Crews open this drone's battery hatch before every flight, with gloves on and without tools. I need the turning catch that holds the hatch's rear end down.

Datum is the catch's pivot, an M3 screw in the fixed cover; forward is toward the hatch. The tops of cover and hatch are level.
- Hatch edge: 13 mm forward. Its screw heads, 4.2 mm across and 1.8 mm high, stand 28 mm forward and 13 mm each side.
- A wave washer, 12 mm across, presses on the catch with 15 N.
- The cover has two nubs, 2 mm across and 0.3 mm high, 7 mm each side of the pivot, and a pin, 2.2 mm across and 1.2 mm high, 4.2 mm to the right as you look aft.

Half a turn, counter-clockwise from above, must free the hatch. 300 a year, outdoors.

The catch is a flat lobe with a loop on it. The lobe is 18 mm wide and reaches 28 mm forward, so it lies 15 mm over the hatch. Behind the pivot it reaches only 6 mm, so after half a turn nothing covers the hatch's edge. The nearest part of a screw head is 28.8 mm from the pivot, and the lobe swings past it.

At 3 mm thick, 15 N on the tip and a lever of 22 mm from the washer's edge make about 12 MPa, which suits PA12.

The loop is 36 mm wide inside but stands only 13.5 mm clear of the plate, too low for a gloved finger, about 20 mm thick, to pass through. With gloves on it is turned from outside, like a wing nut, with thumb and finger on its two legs: it is 43 mm wide and rises 17 mm above the plate, and the 10 N that free it from the nubs are then about 5 N on each leg. It is set 7 mm forward of the pivot, and leaves the screw open to a key.

Underneath are two dimples for the nubs and a half-circle track, 2.6 mm wide and 1.5 mm deep, for the pin. Powder printing makes the loop and the hidden track in one piece.

The part in build123d (millimetres):

```python
"""Hatch catch. A turn button with a loop to turn it by; its lobe lies on the hatch."""

import math
from build123d import *

UP = (Align.CENTER, Align.CENTER, Align.MIN)
CATCH_T = 3
NUB_X, NUB_D, NUB_H = 7, 2, 0.3  # two nubs on the cover catch it shut and open: about 10 N at the loop
STOP_X, STOP_D, STOP_H = 4.2, 2.2, 1.2  # a pin on the cover ends its half turn

with BuildPart() as catch:
    with BuildSketch():
        with Locations((0, -11)):
            SlotOverall(34, 18, rotation=90)
        with Locations((0, -7)):
            SlotOverall(48, 7)
        Circle(1.6, mode=Mode.SUBTRACT)
    extrude(amount=CATCH_T)
    chamfer(catch.edges().group_by(Axis.Z)[0], 0.5)
    with GridLocations(2 * NUB_X, 0, 2, 1):  # dimples for the cover's nubs
        Cone(NUB_D / 2 + 0.04, NUB_D / 2 - 0.4, NUB_H + 0.07, align=UP, mode=Mode.SUBTRACT)
    with BuildSketch():  # track of the stop pin
        short = math.degrees(0.2 / STOP_X)
        SlotArc(CenterArc((0, 0), STOP_X, 180 + short, 180 - 2 * short), STOP_D + 0.4)
    extrude(amount=STOP_H + 0.3, mode=Mode.SUBTRACT)
    with BuildSketch(Plane.XZ.offset(7)):
        with Locations((0, -4)):
            RectangleRounded(43, 48, 16)
            RectangleRounded(36, 41, 12.5, mode=Mode.SUBTRACT)
        with Locations((0, 1)):
            Rectangle(50, 40, align=(Align.CENTER, Align.MAX), mode=Mode.SUBTRACT)
    extrude(amount=2.3, both=True)

result = catch.part
```
